- Job: edge member along one long side of a rail cart's deck. It also lets gas out of the battery bay and carries a radio antenna.
- Datum: y along the cart from its middle, heights down from the deck's underside.
- The deck lies on top, with its edge 800 mm from the centreline. Frame ribs end 732 mm from the centreline, 550 mm apart, among them at y = -1,517 and -967. Skirt panels begin 127 mm down.
- Battery bay: centred on y = -142, with vent slots in the beams 48 mm down. It needs about 88 cm² of outlet.
- Antenna: 70 mm tall with an M6 stud, at y = -1,300. It must stand outside the steelwork, with its lead entering from below.
- Load: when the cart is craned, 37 kN upward at y = -1,180 or at +1,120.
- Indoor, dusty; 40 a year.

The edge needs stiffness between ribs and a sheltered place that is still open to radio. A rolled channel, 126 x 53 with a 5.5 mm web and flanges 9 mm thick on average, gives both when its open side faces outward. It is sawn to 3,570 mm, drilled, and painted with the frame.

At the worse lifting point, 37 kN between two ribs bends it with 4.8 kN m. On 62,000 mm³ that is 78 MPa, without counting the deck.

Seven 40 mm holes at 60 mm pitch go through the web, level with the beams' slots. Together they open 88 cm². Their centres lie between y = -322 and +38, well away from both lifting points.

One 6.6 mm hole in the lower flange takes the antenna, 33 mm out from the web's inner face. The antenna stands inside the channel's depth, so the flanges guard it from knocks while its outer side stays clear.

The part in OpenSCAD (millimetres):

```openscad
// Far channel. Lets the battery's gas out, and carries the antenna.
//
// Drawn with z along the cart from its middle (the brief's y), x up from the channel's mid-height,
// which lies 63 mm below the deck's underside, and y outward from the web's inner face.

$fn = 96;

DECK_T = 12;
DECK_Z = 655;
UNDER = DECK_Z - DECK_T;
BODY_Y = 1785;
// channel 126 x 53 to GB/T 706, drawn with even 6 mm walls; its web is 5.5 and its flanges average 9, with taper and fillets
EDGE_H = 126;
EDGE_W = 53;
EDGE_T = 6;
ANTENNA_Y = -1300;
ANTENNA_OUT = 33;
VENT_Z = 595;
OUTLET_D = 40;
OUTLET_PITCH = 60;
OUTLETS = 7;
CROSS_T = 8;
CROSS_PITCH = 550;
CROSS_Y = [for (k = [6:-1:1]) BODY_Y - EDGE_T + CROSS_T / 2 - CROSS_PITCH * k];
TRAY_Y = (CROSS_Y[2] + CROSS_Y[3]) / 2;
CLEAR_M6 = 6.6;
eps = 0.1;

middle = UNDER - EDGE_H / 2;

module channel(h, w, t) {
    polygon([
        [-h / 2, 0], [h / 2, 0], [h / 2, w], [h / 2 - t, w],
        [h / 2 - t, t], [t - h / 2, t], [t - h / 2, w], [-h / 2, w]
    ]);
}

module side_channel() {
    linear_extrude(height = 2 * BODY_Y, center = true)
        channel(EDGE_H, EDGE_W, EDGE_T);
}

difference() {
    side_channel();

    // gas outlets through the web
    for (k = [0:OUTLETS - 1])
        translate([VENT_Z - middle, -eps, TRAY_Y + OUTLET_PITCH * (k - (OUTLETS - 1) / 2)])
            rotate([-90, 0, 0])
                cylinder(d = OUTLET_D, h = EDGE_T + 2 * eps);

    // antenna hole through the lower flange
    translate([-EDGE_H / 2 - eps, ANTENNA_OUT, ANTENNA_Y])
        rotate([0, 90, 0])
            cylinder(d = CLEAR_M6, h = EDGE_T + 2 * eps);
}
```
